Shin and foot of a toy robot's right leg hold its drive; design the outer half. Heights are from the floor, lengths from the knee axis, depths from the seam. Wheels 22 mm across and 12 mm wide stand centred on the seam, 21 mm ahead and 24 mm behind. The gearbox plate's face is 8.5 mm deep, with 3.05 mm holes 13 mm ahead, 22.5 mm up, and 37 mm behind, 9.3 mm up. The motor, 1.5 mm behind and 14 mm up, reaches 21.6 mm deep with its tags and capacitor. The thigh's side is 11.7 mm deep at the knee, 91.5 mm up, with a 6.05 mm bore. The thigh swings 12° each way. A 3 mm steel pin for a link lies 12 mm behind the knee and reaches 6 mm deep; the link itself reaches 1 mm deep. The floor is smooth, and a child may pull the foot with 20 N. 100,000 a year.

One shell for shin and foot avoids an ankle joint that could break. I mould it in ABS with 1.5 mm walls, parted at the seam, and the drive is laid in before the other half closes it.

The sole stands 2.5 mm off the floor, except for a rounded belly at the rear axle, which comes within about 1 mm. Wheel openings are 13.4 mm wide over both halves, which leaves 0.7 mm beside each wheel. Two posts with 2.9 mm pegs locate the gearbox plate. The foot is about 25 mm deep, which clears the motor's tags.

At the knee a 5.8 mm peg reaches into the thigh's bore, backed by a 16 mm disc, with 0.2 mm between the faces. The link's pin is pressed into a 2.95 mm bore, so it can't wander.

Four posts with spigots, at toe, shin, calf and below the knee, take screws from the inner half and leave this face clean. A moulded disc with ring grooves gives the look of an ankle.

The model, in CadQuery:

```python
"""Boot outer right. X runs backward from the knee axis and Y up from the floor; the seam is at Z = 0, and the finished half lies toward -Z."""

import math
import cadquery as cq


class Skin:
    """A sculpted body, parted at Z = 0. rows: (place, from, to, height). shape: the corners of the
    section, as shares of width and height. start, end: (depth, in from, in to, down) rounds that end."""

    def __init__(self, rows, shape, start, end, blend=0, along="Y"):
        self.rows, self.shape, self.start, self.end = rows, shape, start, end
        self.blend, self.along = blend, along


def tan(angle):
    return math.tan(math.radians(angle))


WALL = 1.5
SKIN_DRAFT, END_DRAFT, RIB_DRAFT, SHUT_OFF = 2, 1.2, 0.75, 3
DEEP = 32  # further from the parting than any wall
SQUARE = ((0, 0.8), (0.1, 1), (0.9, 1), (1, 0.8))
PILOT_D, PILOT_DRAFT = 1.95, 0.55
POST_D, SPIGOT_D = 4.8, 4.2
SPIGOT = 0.8
HIP_Z, THIGH_LONG, LINK_BACK = 141, 50, 12
STRIDE = 8
KNEE_Z = HIP_Z - THIGH_LONG * math.cos(math.radians(STRIDE))
THIGH_X, LINK_X, BOOT_X, LINK_THICK = 29, 30, 31, 4
KNEE_HALF, KNEE_PEG, KNEE_EAR_D, KNEE_EAR = 13.7, 5.8, 16, 3.6  # outer half width of the thigh at the knee
PIN_D = 3
PIN_PRESS = 0.05
KNEE_PIN = 14
SOLE = 2.5
FOOT_SHAPE = ((0, 0.9), (0.1, 1), (0.45, 0.98), (0.9, 0.72), (1, 0.3))
FOOT = Skin(((-44, SOLE, 15, 25), (-36, SOLE, 23.6, 25.4), (-26, SOLE, 29.8, 25.6), (-8, SOLE, 33, 25.3), (20, SOLE, 34, 24.6), (45, SOLE, 31, 24)),
            FOOT_SHAPE, (13, 0.3, 4, 13), (11, 0.3, 7, 10), 0, "X")
SHIN_SHAPE = ((0.02, 0.62), (0.19, 1), (0.76, 1), (0.98, 0.52))
SHIN = Skin(((17, -7, 34, 17), (28, -9, 36.5, 21), (42, -9, 36, 21), (54, -10.8, 32, 19.5), (66, -13, 24.5, 17.2), (78, -15, 16, 15.2), (84.5, -14.6, 13, 14.8)),
            SHIN_SHAPE, (2, 1, 1, 1), (3.6, 2.3, 1, 1), 1.3)
INSTEP = Skin(((25, -24, 2, 12), (31, -20.5, 2, 11.5), (43, -7.5, 2, 9)), SQUARE, (1, 0.5, 0.5, 0.5), (1, 0.5, 0.5, 0.5), 0.8)
KNEE_LUG = Skin(((74, 8, 16.5, 9.5), (83, 9.3, 18.2, 10), (95.6, 9.3, 17.4, 9.6)), SQUARE, (2, 0.5, 1, 1), (3.5, 1.2, 3, 1), 0.8)
KNEE_WAY = ((-10.7, 8.4), (-10.7, -4), (-6.3, -10.7), (3, -10.7), (8.1, -5.8), (8.1, 8.4))
ANKLE_AT, ANKLE_D, ANKLE_HIGH = (19, 32), 24, 25.3
BAND = ((-26.5, 37), (-26.5, 25, 3), (-21, 17.5, 4), (-8, 17.5, 3), (-1, 11, 3), (48, 11), (48, 17.5), (1, 17, 3), (-6, 22.5, 3), (-18, 22.5, 3), (-21.5, 27, 3), (-21.5, 37))
BAND_HIGH, WELT = 0.7, ((-48, 4), (49, 4), (49, 8), (-48, 8))
CALF = ((-3, 78, 1.5), (8.5, 77, 1.5), (24.5, 48, 3), (9, 46, 2), (-2, 62, 3))
BOOT_SCREWS = ((-36.6, 10.8), (-1, 44.5), (24, 50), (8, 72))  # the first stands clear of the stretched front tyre
WHEEL_D = 22
WHEEL_W = 12
IDLER_AT = (-21, WHEEL_D / 2)
AXLE_AT = (24, WHEEL_D / 2)
FRAME_Z, COVER_Z = 7, 17
FRAME_PEGS = ((-13, 22.5), (37, 9.3))


def eased(rows, column, place):
    """The value of a column at a place, on a smooth curve through the rows that never overshoots them."""
    xs, ys = [r[0] for r in rows], [r[column] for r in rows]
    rates = [(d - c) / (b - a) for a, b, c, d in zip(xs, xs[1:], ys, ys[1:])]
    slopes = [rates[0], *(2 * p * q / (p + q) if p * q > 0 else 0 for p, q in zip(rates, rates[1:])), rates[-1]]
    if not xs[0] < place < xs[-1]:
        k = 0 if place <= xs[0] else -1
        return ys[k] + slopes[k] * (place - xs[k])
    k = sum(x <= place for x in xs) - 1
    h = xs[k + 1] - xs[k]
    t = (place - xs[k]) / h
    return (1 + 2 * t) * (1 - t) ** 2 * ys[k] + t * (1 - t) ** 2 * h * slopes[k] + t * t * (3 - 2 * t) * ys[k + 1] + t * t * (t - 1) * h * slopes[k + 1]


def stations(skin, inset):
    """(place, from, to, height) of the sections of a skin that is set in by inset: close together where it bends."""
    first, last, tip = skin.rows[0][0] + inset, skin.rows[-1][0] - inset, math.radians(20)
    ends = [[max(v - inset, 0.45 * v) if v > 0.5 else v for v in end] for end in (skin.start, skin.end)]
    fine = []
    for k in range(601):
        place = first + (last - first) * (1 - math.cos(math.pi * k / 600)) / 2
        row = [place]
        for i, (column, way) in enumerate(((1, 1), (2, -1), (3, -1))):
            slope = (eased(skin.rows, column, place + 1.5) - eased(skin.rows, column, place - 1.5)) / 3
            cut = inset * math.hypot(1, slope)
            for end, run in zip(ends, (place - first, last - place)):
                if run < end[0]:
                    cut += end[i + 1] * (1 - math.sqrt(1 - (math.cos(tip) * (1 - run / end[0])) ** 2)) / (1 - math.sin(tip))
            row.append(eased(skin.rows, column, place) + way * cut)
        fine.append(row)
    steps = [math.hypot(b[0] - a[0], max(abs(v - u) for u, v in zip(a[1:], b[1:]))) for a, b in zip(fine, fine[1:])]
    ways = [[math.atan2(v - u, b[0] - a[0]) for u, v in zip(a[1:], b[1:])] for a, b in zip(fine, fine[1:])]
    bends = [0, *(max(abs(v - u) for u, v in zip(a, b)) for a, b in zip(ways, ways[1:]))]
    run = [0]
    for step, bend in zip(steps, bends):
        run.append(run[-1] + step + 11 * bend)
    count = min(max(round(run[-1] / 3.5), 12), 36)
    return [fine[min(sum(r <= run[-1] * k / count - 1e-9 for r in run), 600)] for k in range(count + 1)]


def curve(poles):
    """A smooth edge of parabolas, one for each inner pole, that meet halfway between the poles."""
    joints = [poles[0], *((p + q) * 0.5 for p, q in zip(poles[1:-2], poles[2:-1])), poles[-1]]
    points, parameters = [], []
    for i, (a, pole, b) in enumerate(zip(joints, poles[1:-1], joints[1:])):
        for t in (0, 0.005, 0.995):  # close to the joints, where the curvature changes
            points.append(a * (1 - t) ** 2 + pole * (2 * t * (1 - t)) + b * t**2)
            parameters.append(i + t)
    points.append(poles[-1])
    parameters.append(len(poles) - 2)
    tangents = [(poles[1] - poles[0]) * 2, (poles[-1] - poles[-2]) * 2]
    return cq.Edge.makeSpline(points, tangents=tangents, parameters=parameters, scale=False)


def body(skin, inset=0):
    """The half of a skin above the parting, drafted all round. It runs on a little past the parting."""
    rows, past, sections = stations(skin, inset), 1.5 + inset / 4, []
    for place, a, b, high in rows:
        shares = ((0, -past / high), *skin.shape, (1, -past / high))
        corners = [cq.Vector(a + u * (b - a) + (1 - 2 * u) * w * high * tan(SKIN_DRAFT), w * high) for u, w in shares]
        poles = [corners[0]]
        for p, q in zip(corners, corners[1:]):
            if skin.blend:
                near = 0.33 * math.tanh(2 * skin.blend / (q - p).Length / 0.33)
                poles += [p + (q - p) * near, q + (p - q) * near]
            poles.append(q)
        lean = tan(END_DRAFT) * (1 - 2 * (place - rows[0][0]) / (rows[-1][0] - rows[0][0])) ** 3
        points = [cq.Vector(p.x, place + lean * p.y, p.y) if skin.along == "Y" else cq.Vector(place + lean * p.y, p.x, p.y) for p in poles]
        sections.append(cq.Wire.assembleEdges([curve(points), cq.Edge.makeLine(points[-1], points[0])]))
    return cq.Solid.makeLoft(sections)


def height(solid, at):
    """How far from the parting a solid stands over a point."""
    line = cq.Edge.makeLine(cq.Vector(*at, 0), cq.Vector(*at, DEEP))
    return max(v.Z for v in line.intersect(solid).Vertices())


def outline(points, z=0, grow=0):
    """A closed wire through corners (x, y) or (x, y, radius), grown all round by grow."""
    turn = math.copysign(1, sum(p[0] * q[1] - q[0] * p[1] for p, q in zip(points, (*points[1:], points[0]))))
    marks = []
    for before, here, after in zip((points[-1], *points), points, (*points[1:], points[0])):
        corner = cq.Vector(here[0], here[1], z)
        u = (corner - cq.Vector(before[0], before[1], z)).normalized()
        v = (cq.Vector(after[0], after[1], z) - corner).normalized()
        bend = math.atan2(u.cross(v).z, u.dot(v))
        out = cq.Vector(u.y + v.y, -u.x - v.x, 0).normalized() * turn
        corner = corner + out * (grow / math.cos(bend / 2))
        if len(here) > 2:
            convex = math.copysign(1, bend * turn)
            r = max(here[2] + grow * convex, 0.15)
            leg = r * abs(math.tan(bend / 2))
            marks.append((corner - u * leg, corner - out * (convex * r * (1 / math.cos(bend / 2) - 1)), corner + v * leg))
        else:
            marks.append((corner,))
    edges = []
    for mark, following in zip(marks, marks[1:] + marks[:1]):
        if len(mark) > 1:
            edges.append(cq.Edge.makeThreePointArc(*mark))
        edges.append(cq.Edge.makeLine(mark[-1], following[0]))
    return cq.Wire.assembleEdges(edges)


def prism(points, z0, z1, taper=0, grow=0):
    """An outline at z0, drawn out to z1; it grows that way by taper degrees."""
    return cq.Solid.makeLoft([outline(points, z0, grow), outline(points, z1, grow + abs(z1 - z0) * tan(taper))], True)


def block(x0, x1, y0, y1, z0, z1, taper=0):
    return prism(((x0, y0), (x1, y0), (x1, y1), (x0, y1)), z0, z1, taper)


def turned(profile, at):
    """A profile (radius, z) revolved about the upright axis through a point."""
    return cq.Workplane("XZ", origin=(*at, 0)).polyline(profile).close().revolve(360, (0, 0, 0), (0, 1, 0)).val()


def post(at, z0, z1, d, taper=0):
    """A round post, d across at z0; it grows toward z1 by taper degrees."""
    return turned([(0, z0), (d / 2, z0), (d / 2 + abs(z1 - z0) * tan(taper), z1), (0, z1)], at)


def relief(skin, points, high):
    """A raised field of the skin."""
    top = max(row[3] for row in skin.rows) + high + 1
    return body(skin, -high).intersect(prism(points, top, -0.5, RIB_DRAFT, -0.1))


def posts(places, tip=-0.5, d=POST_D):
    return [post(at, tip, DEEP, d, RIB_DRAFT) for at in places]


def spigots(places):
    """The posts' ends, which pass the parting and go on into the sockets of the other half."""
    tip = -SPIGOT
    return [turned([(0, 0.3), (SPIGOT_D / 2, 0.3), (SPIGOT_D / 2, tip + 0.2), (SPIGOT_D / 2 - 0.2, tip), (0, tip)], at) for at in places]


def pilots(skin, places, tip=-1, most=18):
    """Cored holes for tapping screws that run down to the level of the wall."""
    room = body(skin, WALL)
    return [post(at, tip, min(height(room, at) - 0.8, tip + most), PILOT_D, -PILOT_DRAFT) for at in places]


def boot_bodies(inset=0):
    """Foot, shin, instep, the lug behind the knee, the ankle boss and the belly round the rear axle."""
    r, top = ANKLE_D / 2 - inset, ANKLE_HIGH - inset
    ankle = turned([(0, 12), (r + 0.4, 12), (r, top - 1.4), (r - 1.2, top), (0, top)], ANKLE_AT)
    belly = post(AXLE_AT, -(1 + inset), COVER_Z + 3.6 - inset, 2 * (10.1 - inset), -RIB_DRAFT)
    return [*(body(skin, inset) for skin in (FOOT, SHIN, INSTEP, KNEE_LUG)), ankle, belly]


def boot_openings(face):
    """Openings for the wheels, the thigh and the link."""
    wheels = [block(x - 10, x + 10, -2, 7.2, WHEEL_W / 2 + 0.7, -1, SHUT_OFF) for x, _ in (IDLER_AT, AXLE_AT)]
    thigh = prism([(x, y + KNEE_Z) for x, y in KNEE_WAY], face, -1, SHUT_OFF)
    link = block(5, 20, KNEE_Z - 4.4, KNEE_Z + 8, LINK_THICK / 2 + LINK_X - BOOT_X + 0.2, -1, SHUT_OFF)
    return [*wheels, thigh, link]


def ring_groove(at, z, d):
    return turned([(d / 2 - 0.8, z + 0.3), (d / 2 - 0.3, z - 0.45), (d / 2 + 0.3, z - 0.45), (d / 2 + 0.8, z + 0.3)], at)


def boot_half():
    knee, pin, r = (0, KNEE_Z), (LINK_BACK, KNEE_Z), KNEE_EAR_D / 2
    face = KNEE_HALF + THIGH_X - BOOT_X + 0.2  # how far from the boot's parting the thigh's side lies, with its play

    first, *others = boot_bodies()
    boot = cq.Workplane(obj=first)
    for solid in others:
        boot = boot.union(solid, clean=False)
    for skin, points, high in ((FOOT, BAND, BAND_HIGH), (FOOT, WELT, 0.5), (SHIN, CALF, 0.7)):
        boot = boot.union(relief(skin, points, high), clean=False)
    ear = turned([(0, face - 0.5), (r, face - 0.5), (r - 0.1, face + KNEE_EAR - 0.7), (r - 0.8, face + KNEE_EAR), (0, face + KNEE_EAR)], knee)
    boot = boot.union(ear, clean=False)
    boot = boot.union(block(-5.5, 5.5, KNEE_Z - 10, KNEE_Z - 3, face - 0.4, face + KNEE_EAR - 1, -2), clean=False)

    # The room inside, less its ribs and posts, and the trim at the parting
    rooms = boot_bodies(WALL)
    rib = block(6, 20, KNEE_Z - 2.8, KNEE_Z + 8, -0.5, DEEP, RIB_DRAFT)
    room = rooms[0].fuse(*rooms[1:]).cut(*posts(BOOT_SCREWS), *posts(FRAME_PEGS, FRAME_Z + WALL + 0.1, 4), rib)
    boot = boot.cut(room, clean=False)
    boot = boot.cut(block(-300, 300, -300, 300, -DEEP, 0), clean=False)

    for opening in boot_openings(face):
        boot = boot.cut(opening, clean=False)
    play = post(knee, face - 0.6, face, KNEE_EAR_D + 0.6).cut(block(-9, 9, 0, KNEE_Z - 5, -DEEP, DEEP))
    boot = boot.cut(play, clean=False)

    # Pegs for the knee and for the gearbox
    pegs = [post(at, FRAME_Z + 0.2, FRAME_Z + 2, PIN_D - 0.1) for at in FRAME_PEGS]
    for peg in (post(knee, face - 2.8, face + 0.5, KNEE_PEG), *pegs, *spigots(BOOT_SCREWS)):
        boot = boot.union(peg, clean=False)

    marks = [ring_groove(knee, face + KNEE_EAR, 10), *(ring_groove(ANKLE_AT, ANKLE_HIGH, d) for d in (8, 17))]
    holes = [post(knee, face - 1, DEEP, 3.2, 1), post(pin, -1, KNEE_PIN / 2 + LINK_X - BOOT_X + 0.2, PIN_D - PIN_PRESS)]
    for tool in (*marks, *holes, *pilots(FOOT, BOOT_SCREWS[:1]), *pilots(SHIN, BOOT_SCREWS[1:])):
        boot = boot.cut(tool, clean=False)
    return boot


result = boot_half().mirror("XY")
```
